An upright push bar on a hospital tower is held away from its frame post by three of these, 160 mm apart.

Datum: the post's outer face, and the standoff's axis square to it.

- Post: a socket 10.06 mm across and 12 mm deep, with an M5 screw coming through from behind.
- Bar: 12 mm round, its axis 90.5 mm from the post's face. On its back is a flat spot 10.2 mm across and 1.5 mm deep, with an M5 thread 9.4 mm deep in it.
- Between post and bar it passes two upright tubes that leave a gap of 12.9 mm. It mustn't touch them.
- Load: 250 N on the bar at 45 degrees to the standoff; assume that one standoff takes it all.
- Handled and wiped with disinfectant daily.
- Quantity: 720 a year.

The gap between the tubes sets the thickness. At 10 mm there is about 1.45 mm on each side; 12 mm would leave under half a millimetre.

The load's sideways part is 250 × sin 45° = 177 N. At 90.5 mm from the post that makes 16 N·m. A solid 10 mm rod has a section modulus of 98 mm³, so it sees 163 MPa. Annealed 303 stainless yields at about 205 MPa, turns easily and, passivated, stands the wiping.

The rod is 98 mm long: 12 mm in the socket and 86 mm to the bar's flat spot. The close socket takes the bending, so the M5 screw only pulls. Its thread is 11 mm deep and ends inside the socket, which leaves the rod solid at the socket's mouth.

The other end has a 7 mm M5 stud. A relief beside the shoulder lets the shoulder seat fully in the bar.

The model, in OpenSCAD:

```openscad
// Handle standoff. It stands on the socket's floor at z = 0 and points to the bar; the post's outer face is at z = 12.

$fn = 96;

LEAD_IN = 0.5;
POST_XY = 124;
POST_R = POST_XY * sqrt(2);
POST_AF = 25;
HANDLE_R = 278;
HANDLE_D = 12;
STANDOFF_D = 10;
STANDOFF_STUD = 7;
STANDOFF_THREAD = 11;
THREAD_D = 5;
HANDLE_SPOT = 1.5;
STANDOFF_RELIEF = [3.9, 1.5];  // diameter, length
STANDOFF_SOCKET = 12;
STANDOFF_L = round(HANDLE_R - HANDLE_D / 2 + HANDLE_SPOT - POST_R - POST_AF / 2) + STANDOFF_SOCKET;

module standoff() {
    r = STANDOFF_D / 2;
    thread_r = THREAD_D / 2;
    relief_r = STANDOFF_RELIEF[0] / 2;
    relief_top = STANDOFF_L + STANDOFF_RELIEF[1];
    top = STANDOFF_L + STANDOFF_STUD;

    rotate_extrude()
        polygon([
            // threaded hole
            [0, STANDOFF_THREAD],
            [thread_r, STANDOFF_THREAD],
            [thread_r, 0],
            // body
            [r - LEAD_IN, 0],
            [r, LEAD_IN],
            [r, STANDOFF_L - LEAD_IN],
            [r - LEAD_IN, STANDOFF_L],
            // relief
            [relief_r, STANDOFF_L],
            [relief_r, relief_top],
            // stud
            [thread_r, relief_top],
            [thread_r, top - LEAD_IN],
            [thread_r - LEAD_IN, top],
            [0, top]
        ]);
}

standoff();
```
